Design the toothed wheel that drives a rubber track belt under water, in sand and silt.

Belt:
- Links of 72 pitch. Its cords run 21.9 inside the tread's outer face, and its inner face lies 7.1 inside the cords.
- The carcass ends 10 outside the cords; tread bars stand on it.
- One window per link, 38 long and 18 wide, on the belt's centre line.
- Guide lugs begin 11 from the centre line on both sides.

Hub:
- The axis stands 125 above the ground.
- A 60 spigot and a flat flange of 118, which can be drilled to suit. The flange's face lies 7.5 inboard of the belt's centre line.

Duty: 270 N·m continuous, 400 N·m peak, both ways, 23 r/min. The wheel will wear out before the hub does and must come off it. 120 a year are needed.

The axis height leaves a pitch radius of 125 − 21.9 = 103.1, and 2π × 103.1 / 72 gives nine teeth.

Sand wears the flanks, so the wheel is 450 HB wear plate, 15 thick, cut by laser and painted. In an 18 window that leaves 1.5 a side, and 3.5 to the lugs.

The rim, radius 96, carries the belt's inner face. The teeth taper from 28 wide there to 14 at their tips. In a window of 38 that leaves about 5 at each flank for entry. The tips end at radius 111, 2 inside the carcass's outer face.

A bore of 60.4 centres the wheel on its spigot. Nine 9 mm holes on a 100 circle, one under each tooth, take M8 screws. At 8 kN each and a friction of 0.15 they hold 540 N·m against 400. Both faces of the wheel stay free of paint within a 118 circle, since paint would creep there and slacken the screws. The holes are drilled, and a worn wheel unscrews from the flange.

CAD program (FreeCAD, mm):

```python
"""Sprocket. The face that lies on the hub's flange is at z = 0, the belt's centre line at z = 7.5."""

import math
import FreeCAD as App
import Part
from FreeCAD import Vector

CLEAR = {4: 4.5, 5: 5.5, 6: 6.6, 8: 9, 10: 11, 12: 13.5}
TEETH = 9
BELT_IN, BELT_BACK = 96, 113  # radii round the wheels
SPROCKET_T = 15
SPROCKET_PCD = 100
SPIGOT = 60
SPROCKET_SCREWS = TEETH  # one under each tooth


def polar(r, angle):
    return (r * math.cos(math.radians(angle)), r * math.sin(math.radians(angle)))


def bolt_circle(d, count, start=45):
    return [polar(d / 2, start + k * 360 / count) for k in range(count)]


SPROCKET_HOLES = bolt_circle(SPROCKET_PCD, SPROCKET_SCREWS, 0)

outline = Part.makePolygon([
    Vector(BELT_IN - 6, -17, 0),
    Vector(BELT_BACK - 2, -7, 0),
    Vector(BELT_BACK - 2, 7, 0),
    Vector(BELT_IN - 6, 17, 0),
    Vector(BELT_IN - 6, -17, 0),
])
tooth = Part.Face(outline).extrude(Vector(0, 0, SPROCKET_T))
teeth = [tooth.rotated(Vector(0, 0, 0), Vector(0, 0, 1), k * 360 / TEETH) for k in range(TEETH)]
wheel = Part.makeCylinder(BELT_IN, SPROCKET_T).multiFuse(teeth).removeSplitter()

wheel = wheel.cut(Part.makeCylinder(SPIGOT / 2 + 0.2, SPROCKET_T))
for x, y in SPROCKET_HOLES:
    wheel = wheel.cut(Part.makeCylinder(CLEAR[8] / 2, SPROCKET_T, Vector(x, y, 0)))

result = wheel
Part.show(result)
```
